A curtain motor plugs into its track from below, blind. This part is the motor's half of the coupling. Heights count from the top face of the clutch drum that drives it.

- Drum: a 1.6 mm floor with a central opening of radius 4.2 mm and six slots out to radius 6.2 mm, slots and lands equal.
- Clutch shaft: its 3.9 mm tip ends at 0.1 mm. It must centre this part and carry it with the drum.
- Ball bearing 15 x 24 x 5: from 0.9 to 5.9 mm. Inner ring 17.9 mm across.
- Track's shaft: 10 teeth, module 1, 25 degrees, shift +0.3, tip diameter 12.6 mm. It reaches down to 1.7 mm, with pointed tooth ends, and arrives at any angle.
- The case's top is at 8.0 mm, with a 17.5 mm hole.
- 1.5 N m at most, 100 rpm.
- 50,000 a year.

The part slides over steel teeth at every plugging and should not rattle, so I mould it in acetal.

Six dogs, 1.5 mm deep, press into the drum's slots with 0.05 mm of grip. At 1.5 N m each carries about 48 N, or 16 MPa on its flank. A blind 4 mm bore takes the shaft's tip. Its floor is at 0.1 mm, so socket and drum rest on the shaft.

The bearing sits on a 15.1 mm barrel against a 0.9 mm flange. The flange is 17.5 mm across, so it touches only the inner ring.

The toothed pocket starts at 1.4 mm, 0.3 mm below the shaft's end, and is widened by 0.12 mm for easy entry. Each tooth carries 30 N. Even 2 mm of engaged length at 2 mm depth gives only 7.5 MPa. V-grooves 2.2 mm deep point the upper tooth ends, so they steer past the shaft's points instead of landing on them. The rim ends at 7.7 mm, just below the case's top.

The model, in FreeCAD:

```python
"""Socket."""

import math

import FreeCAD as App
import Part
from FreeCAD import Vector

PLASTIC_GRIP = 0.1
CHAMFER = 0.3
B6802 = (15, 24, 5, 17.9)
FOOT_BEARING_Z = 60.9
PILOT_BORE = 4
PILOT_L = 2
CAM_Z = 75.7
CAM_H = 3.9
DRUM_H = 4.2
VANE_T = 1.6
VANE_Z = CAM_Z + DRUM_H
DOGS, DOG_ROOT, DOG_TIP = 6, 4.2, 6.2
SOCKET_Z, SOCKET_FLANGE, SOCKET_FLOOR, SOCKET_TOP = VANE_Z + VANE_T, 0.9, 82.9, 89.2
SOCKET_RIM = 17.5
SPLINE = (1, 10, 0.3, 25)  # module, teeth, shift, pressure angle
SOCKET_FUNNEL = (2.2, 6.5)


def polar(radius, angle):
    return Vector(radius * math.cos(math.radians(angle)), radius * math.sin(math.radians(angle)), 0)


def line(start, end):
    return Part.LineSegment(start, end).toShape()


def arc(start, middle, end):
    return Part.Arc(start, middle, end).toShape()


def prism(outline, z0, z1):
    """A flat outline drawn from z0 up to z1."""
    return outline.translated(Vector(0, 0, z0)).extrude(Vector(0, 0, z1 - z0))


def tip_radius(module, teeth, shift):
    return module * (teeth / 2 + 1 + shift)


def gear(module, teeth, shift, pressure, thin, room):
    """Involute teeth, one of them on +x; room widens the outline into a spline's socket."""
    angle = math.radians(pressure)
    pitch = module * teeth / 2
    base, tip, root = pitch * math.cos(angle), tip_radius(module, teeth, shift) + room, pitch - (1.25 - shift) * module + room
    thick = module * (math.pi / 2 + 2 * shift * math.tan(angle)) - thin

    def half(radius):
        roll = math.acos(base / max(radius, base))
        return math.degrees(thick / (2 * pitch) + math.tan(angle) - angle - math.tan(roll) + roll)

    foot = max(base, root)
    flank = [foot, (foot + tip) / 2, tip]
    edges = []
    for k in range(teeth):
        mid, step = k * 360 / teeth, 360 / teeth
        rise, fall = [polar(r, mid - half(r)) for r in flank], [polar(r, mid + half(r)) for r in flank[::-1]]
        roots = [polar(root, mid + half(root)), polar(root, mid + step - half(root))]
        edges += [arc(*rise), line(rise[2], fall[0]), arc(*fall)]
        if foot > root:
            edges.append(line(fall[2], roots[0]))
        edges.append(line(*roots))
        if foot > root:
            edges.append(line(roots[1], polar(foot, mid + step - half(foot))))
    return Part.Face(Part.Wire(edges))


def funnels(part, depth, length, z):
    """A 90 degree groove along each tooth space of the spline, sunk from z; it leaves the teeth with pointed ends."""
    points = [Vector(0, 0, z - depth), Vector(0, depth + 1, z + 1), Vector(0, -depth - 1, z + 1)]
    groove = Part.Face(Part.makePolygon(points + points[:1])).extrude(Vector(length, 0, 0))
    for k in range(SPLINE[1]):
        part = part.cut(groove.rotated(Vector(0, 0, 0), Vector(0, 0, 1), k * 360 / SPLINE[1]))
    return part


def castle(count, root, tip, share=0.5):
    """Straight-sided teeth round a disc, one of them on +x."""
    step, edges = 360 / count, []
    for k in range(count):
        a, b, c = (k - share / 2) * step, (k + share / 2) * step, (k + 1 - share / 2) * step
        edges += [line(polar(root, a), polar(tip, a)), arc(*(polar(tip, t) for t in (a, (a + b) / 2, b))),
                  line(polar(tip, b), polar(root, b)), arc(*(polar(root, t) for t in (b, (b + c) / 2, c)))]
    return Part.Face(Part.Wire(edges))


CLUTCH_SHOULDER = CAM_Z + CAM_H - FOOT_BEARING_Z
CLUTCH_SHAFT_L = CLUTCH_SHOULDER + PILOT_L

top, floor = SOCKET_TOP - SOCKET_Z, SOCKET_FLOOR - SOCKET_Z
flange = Part.makeCylinder(SOCKET_RIM / 2, SOCKET_FLANGE)
body = Part.makeCylinder((B6802[0] + PLASTIC_GRIP) / 2, top - SOCKET_FLANGE, Vector(0, 0, SOCKET_FLANGE))
body = body.makeChamfer(CHAMFER, [e for e in body.Edges if abs(e.CenterOfMass.z - top) < 0.001])
dogs = prism(castle(DOGS, DOG_ROOT + PLASTIC_GRIP / 2, DOG_TIP + PLASTIC_GRIP / 2), -VANE_T + 0.1, 0)  # dogs in the drum
socket = flange.fuse(body).fuse(dogs).removeSplitter()

socket = socket.cut(prism(gear(*SPLINE, thin=-0.15, room=0.12), floor, top))
socket = funnels(socket, SOCKET_FUNNEL[0], SOCKET_FUNNEL[1], top)
bore_end = FOOT_BEARING_Z + CLUTCH_SHAFT_L - SOCKET_Z
socket = socket.cut(Part.makeCylinder(PILOT_BORE / 2, bore_end + VANE_T - 0.1, Vector(0, 0, -VANE_T + 0.1)))

result = socket.removeSplitter()
Part.show(result)
```
